A folding chair's seat rail sits directly above the leg that it hinges on, so a flat link on the rail's inner face has to reach down to the pivot. Take the pivot, an M8 stud clamped to the link, as datum. The rail is 25 mm thick wood and covers the height from 17 to 43 mm above it. Slats cross over the rail at 43 mm; the front one falls away at 15° from 18.5 mm ahead of the pivot. Vertical slat fixings fill the rail except near 18.5 mm ahead and 34.5 mm behind. The pivot load reaches 1,550 N, mostly a forward pull, and acts about 12 mm outside the link's rail-side face. Hands can touch it, and it stays wet outdoors. Each chair has a left and a right: 10,000 a year.

At 10,000 a year a compound die pays: it pierces and blanks the plate from 3 mm stainless 304 in one stroke. Tumbling takes off the burr and passivating protects the surface. Being flat, one shape serves both sides.

The outline is a triangle round the three holes with 12 mm corners. That leaves 7.8 mm of metal beside the 8.4 mm pivot hole, more than the two thicknesses that clean piercing wants. The top edge is at 42, just under the slats. Two 6.6 mm holes for M6 screws use the free places in the rail, 30 mm up and 53 mm apart. The pull's lever then loads each screw with 1,550 x 30 / 53 = 880 N, besides its share of the pull. The sideways offset also twists the plate. The stud's bearing in the leg must share that moment, and a load trial has to confirm it.

The model, in FreeCAD:

```python
"""Hinge plate."""

import FreeCAD as App
import Part
from FreeCAD import Vector

SLAT_W = 40
SEAT_GAP = 13
HINGE_SLAT_AT = 8
PLATE_T, PLATE_R, PLATE_HOLE, PIVOT_HOLE = 3, 12, 6.6, 8.4
PLATE_RISE = 30  # from the pivot to the two M6 screws
SEAT_PITCH = SLAT_W + SEAT_GAP
PLATE_SCREWS = [Vector(HINGE_SLAT_AT + s * SEAT_PITCH / 2, PLATE_RISE, 0) for s in (-1, 1)]  # under the gaps, clear of the slats' fixings


def hinge_plate_outline():
    triangle = Part.makePolygon([Vector(0, 0, 0), *PLATE_SCREWS[::-1], Vector(0, 0, 0)])
    return Part.Face(triangle).makeOffset2D(PLATE_R)


holes = [Part.makeCylinder(PIVOT_HOLE / 2, PLATE_T)]
holes += [Part.makeCylinder(PLATE_HOLE / 2, PLATE_T, p) for p in PLATE_SCREWS]

plate = hinge_plate_outline().extrude(Vector(0, 0, PLATE_T)).cut(holes)

result = plate
Part.show(result)
```
